Please design the lid of a 2.5 inch drive case, which is also the main heat path for an 8 W SSD. Host air at 3 m/s runs lengthwise over it. Sizes in mm; x from the centre line, y from the plug end, heights from the tray's rim, on which the lid rests.

The tray is 69.85 × 100.2, and the lid's top may reach 4.5. Four round bosses, 5.0 in diameter and 1.0 high, stand on the tray at x ±30.86, y 14 and 90.6. M2 threads for holding the lid are at (±30.86, 46.5).

The SSD's chips reach 1.88. A soft pad, 1.0 thick and 17 × 69, centred at (−6, 57.5), goes between them and the lid and wants 10 to 30% squeeze. A 4 mm screw head reaching 2.58 may stand at x −6, y 45.25, 57.25, 75.25 or 95.25. The pad has a 6 mm hole at each of the first three.

A thumb pressing with 100 N must leave no dent, and the lid must refuse to seat back to front. Yearly need: 1,500.

Air flows lengthwise, so one fluted section can run the full length: a 6061-T6 extrusion, sawn, then milled inside and anodised.

The pocket's ceiling is at 2.6 mm, which squeezes the pad to 0.72 mm, or 28%. That would leave 0.02 mm over the SSD's screw head, so four 6 mm spot faces go 0.2 mm deeper; the first three also show where the pad's holes belong. Nine flutes, 0.9 mm deep, leave a 1 mm roof, 0.8 mm over the spot faces. As a plate on a 61.7 mm span it sees about 160 MPa under the thumb, 250 MPa at a spot face, against a yield of 276 MPa.

The side walls end on the bosses' centre line, so half-round seats of 5.15 mm locate the lid both ways. Back to front, the seats miss by 4.4 mm. Two 7 mm lugs carry the screws, whose 5 mm counterbores sink the heads below the flutes.

The model, in CadQuery:

```python
"""Cover. Heights count from the case's bottom, 5 mm below the tray's rim."""

import math

import cadquery as cq

WIDTH, LENGTH, HEIGHT = 69.85, 100.2, 9.5
HOLE_X = 30.86
HOLE_YS = (14, 90.6)
M2_CLEAR = 2.4
RIM = 5
CORNER_R = 0.6
POCKET_R = 1.7
EDGE = 0.2
BOSS_D = 5
LUG_Y = 46.5
FLUTES, FLUTE_PITCH, FLUTE_R, FLUTE_DEPTH, CREST_R = 9, 7.6, 7, 0.9, 1.5
COUNTERBORE_D, SCREW_SEAT = 5, 7.2
COVER_WALL, CEILING, COVER_LUG_D = 1.35, 7.6, 7  # its pocket
SEAT_D, SEAT_EDGE_R = BOSS_D + 0.15, 0.5  # half-round seats in its side walls locate it on the tray's bosses
SPOT_DEPTH = 0.2  # spot faces clear the SSD screw's head and mark where the pad's holes go
PAD_HOLE_D = 6
SOCKET_X, SOCKET_Y = -6, 17
CARD_EDGE = -1.75
CARD_LENGTHS = (30, 42, 60, 80)
BOSSES = [(side * HOLE_X, y) for side in (1, -1) for y in HOLE_YS]
LUGS = [(side * HOLE_X, LUG_Y) for side in (1, -1)]
POST_BOSSES = [(SOCKET_X, SOCKET_Y + CARD_EDGE + length) for length in CARD_LENGTHS]  # where the SSD's screw may stand


def flutes():
    """The arcs of the cover's fluted top, in x and z."""
    axis_z = HEIGHT - FLUTE_DEPTH + FLUTE_R
    half = FLUTE_PITCH / 2
    reach = FLUTE_R + CREST_R
    drop = math.sqrt(reach**2 - half**2)  # from the flutes' axes to the crests'
    blend_x, blend_z = half * FLUTE_R / reach, axis_z - drop * FLUTE_R / reach
    first = -(FLUTES - 1) / 2 * FLUTE_PITCH

    arcs = cq.Workplane("XZ").moveTo(first - FLUTE_R, axis_z)
    for i in range(FLUTES - 1):
        x = first + i * FLUTE_PITCH
        arcs = (
            arcs.threePointArc((x, axis_z - FLUTE_R), (x + blend_x, blend_z))
            .threePointArc((x + half, axis_z - drop + CREST_R), (x + FLUTE_PITCH - blend_x, blend_z))
        )
    return arcs.threePointArc((-first, axis_z - FLUTE_R), (-first + FLUTE_R, axis_z)).close()


def cover_room():
    """The room inside the walls, with round lugs that blend into them."""
    depth = CEILING - RIM
    lugs = cq.Workplane("XY").workplane(offset=RIM).pushPoints(LUGS).circle(COVER_LUG_D / 2).extrude(depth)
    return (
        cq.Workplane("XY")
        .workplane(offset=RIM)
        .center(0, LENGTH / 2)
        .rect(2 * HOLE_X, LENGTH - 2 * COVER_WALL)
        .extrude(depth)
        .cut(lugs)
        .edges("|Z and (<X or >X)")
        .fillet(POCKET_R)
    )


def cover_pocket():
    seats = cq.Workplane("XY").workplane(offset=RIM).pushPoints(BOSSES).circle(SEAT_D / 2).extrude(CEILING - RIM)
    return (
        cover_room()
        .union(seats)
        .edges("|Z")
        .filter(
            lambda e: abs(abs(e.Center().x) - HOLE_X) < 0.01
            and min(abs(e.Center().y - y) for y in HOLE_YS) < BOSS_D
        )
        .fillet(SEAT_EDGE_R)
    )


spots = (
    cq.Workplane("XY")
    .workplane(offset=CEILING)
    .pushPoints(POST_BOSSES)
    .circle(PAD_HOLE_D / 2)
    .extrude(SPOT_DEPTH)
)

cover = (
    cq.Workplane("XY")
    .workplane(offset=RIM)
    .center(0, LENGTH / 2)
    .rect(WIDTH, LENGTH)
    .extrude(HEIGHT - RIM)
    .edges("|Z")
    .fillet(CORNER_R)
    .faces("|Z")
    .edges()
    .chamfer(EDGE)
    .cut(flutes().extrude(-LENGTH))
    .cut(cover_pocket())
    .copyWorkplane(cq.Workplane("XY", origin=(0, 0, HEIGHT)))
    .pushPoints(LUGS)
    .cboreHole(M2_CLEAR, COUNTERBORE_D, HEIGHT - SCREW_SEAT)
    .cut(spots)
)

result = cover
```
